Needed: the piece that screws onto a microphone stand and carries the mount's tilting joint, 400 a year. Origin on the horizontal pivot axis, X; Z is up.

- Stand: 5/8 inch-27 male thread from below, on the Z axis; at least 8 mm of thread. The user screws the piece on by hand.
- Tilting lug: steel, from X = -3 to 3 mm, with a round end of 12.5 mm radius. On its +X side a ring of 24 V-teeth of 60 degrees, between radii of 5.5 and 8.5 mm, has its crests at X = 5 mm.
- Clamp: an M6 stud from the -X side, threaded from X = 2.4 to 10.4 mm, pulls the lug against this piece with up to 420 N.
- The lug must swing at least 180 degrees when released, and hold 1.5 N m when clamped.
- Indoor use.

The stand thread wants a round body and the lug a flat cheek beside it. Both come from one brass C360 bar: turned, mostly milled away above the body, and painted.

The cheek's face lies at X = 4.1 mm, so its 24 grooves mesh 0.9 mm with the lug's teeth. The cheek is 6.4 mm thick at the pivot, which gives the M6 stud about one diameter of thread.

The body's shoulder is 14.5 mm below the pivot and clears the lug's round end by 2 mm. The lug swings until its straight part meets the shoulder.

Below it the body is 23.1 mm across and 13.5 mm high, with 75 hobbed ribs for the fingers. The stand thread is 10 mm deep in an 11.5 mm bore. That leaves a 2 mm floor, and a 2.9 mm wall under the ribs.

CAD program (FreeCAD, mm):

```python
"""Stand socket."""

from math import atan, degrees, pi, radians, tan
import FreeCAD as App
import Part
from FreeCAD import Vector

RIB_MODULE = 0.3
LUG_T = 6
SOCKET_H, SOCKET_DROP, SOCKET_RIBS, CHEEK_D = 13.5, 14.5, 75, 21
SOCKET_D = RIB_MODULE * (SOCKET_RIBS + 2)
STAND_D = 15.875
STAND_L = 10
STAND_CORE = 15
STAND_BORE = 11.5
STAND_MOUTH = 16.4
TEETH, TOOTH_FLANK, TOOTH_TIP, ROSETTE, ROSETTE_H = 24, 30, 0.45, (5.5, 8.5), 2  # face teeth lock the tilt in steps of 15 degrees
CHEEK_X = LUG_T / 2 + ROSETTE_H - 2 * TOOTH_TIP
CHEEK_R = 10
STUD_D = 6

X, Y, Z = Vector(1, 0, 0), Vector(0, 1, 0), Vector(0, 0, 1)


def turned(*profile):
    """The solid that a half section of (radius, z) gives about Z."""
    # the seam lies at -X, where a groove of the grip runs
    points = [Vector(-radius, 0, z) for radius, z in profile]
    return Part.Face(Part.makePolygon(points + points[:1])).revolve(Vector(), Z, 360)


def slot(x0, x1, radius):
    """The outline of a slot along X, with its end centres at x0 and x1."""
    a, b = Vector(x0, -radius, 0), Vector(x1, -radius, 0)
    c, d = Vector(x1, radius, 0), Vector(x0, radius, 0)
    return Part.Wire([
        Part.LineSegment(a, b).toShape(),
        Part.Arc(b, Vector(x1 + radius, 0, 0), c).toShape(),
        Part.LineSegment(c, d).toShape(),
        Part.Arc(d, Vector(x0 - radius, 0, 0), a).toShape(),
    ])


def serration(teeth, z0, z1):
    """The grooves of a ribbed grip."""
    m, slope = RIB_MODULE, tan(radians(20))
    profile = [
        Vector(m * (teeth / 2 + h), side * m * (pi / 4 + h * slope), z0)
        for h, side in ((-1.25, -1), (1.25, -1), (1.25, 1), (-1.25, 1))
    ]
    groove = Part.Face(Part.makePolygon(profile + profile[:1])).extrude(Vector(0, 0, z1 - z0))
    return [groove.rotated(Vector(), Z, 360 * (i + 0.5) / teeth) for i in range(teeth)]


FLANK_SLOPE = tan(radians(TOOTH_FLANK))
ROOT_SLOPE = pi / TEETH / 2 / FLANK_SLOPE


def tooth_grooves(face, turn):
    """The V-grooves of a toothed face, on the plane of that face."""
    inner, outer = ROSETTE[0] - 0.2, ROSETTE[1] + 0.2
    sections = []
    for rise in (0.01, ROSETTE_H):
        section = slot(inner, outer, rise * FLANK_SLOPE)
        section.Placement = App.Placement(
            Vector(-rise * ROOT_SLOPE * FLANK_SLOPE ** 2, 0, rise - TOOTH_TIP),
            App.Rotation(Y, degrees(atan(ROOT_SLOPE))),
        )
        sections.append(section)
    groove = Part.makeLoft(sections, True, True)
    groove.Placement = face
    axis = face.Rotation.multVec(Z)
    return [groove.rotated(face.Base, axis, 360 * (i + turn) / TEETH) for i in range(TEETH)]


r, c, low = SOCKET_D / 2, CHEEK_D / 2, -SOCKET_DROP - SOCKET_H
socket = turned((0, low), (r - 0.5, low), (r, low + 0.5), (r, c - r - SOCKET_DROP), (c, -SOCKET_DROP), (c, c), (0, c))

# round top of the cheek
half = CHEEK_D / 2 + 0.1 - CHEEK_R
outline = slot(-half, half, CHEEK_R)
outline.Placement = App.Placement(
    Vector(-2 * SOCKET_D, 0, c - CHEEK_R),
    App.Rotation(Vector(1, 1, 1), 120),
)
crown = Part.makeBox(2 * SOCKET_D, SOCKET_D, SOCKET_D, Vector(-SOCKET_D, -SOCKET_D / 2, c - CHEEK_R))
socket = socket.cut(crown.cut(Part.Face(outline).extrude(X * (4 * SOCKET_D))))

# flat face of the cheek, with its stud hole and teeth
socket = socket.cut(
    Part.makeBox(
        2 * SOCKET_D, 2 * SOCKET_D, 2 * SOCKET_D,
        Vector(CHEEK_X - 2 * SOCKET_D, -SOCKET_D, -SOCKET_DROP),
    )
)
socket = socket.cut(Part.makeCylinder(STUD_D / 2, SOCKET_D, Vector(), X))
cheek = App.Placement(Vector(CHEEK_X, 0, 0), App.Rotation(Y, -90))
socket = socket.cut(tooth_grooves(cheek, 0.5))

# stepped bore for the stand, with a countersunk mouth
socket = socket.cut(
    turned(
        (0, low),
        (STAND_MOUTH / 2, low),
        (STAND_D / 2, low + (STAND_MOUTH - STAND_D) / 2),
        (STAND_D / 2, low + STAND_L),
        (STAND_CORE / 2, low + STAND_L),
        (STAND_CORE / 2, low + STAND_BORE),
        (0, low + STAND_BORE),
    )
)
socket = socket.cut(serration(SOCKET_RIBS, low, -SOCKET_DROP))

result = socket.removeSplitter()
Part.show(result)
```
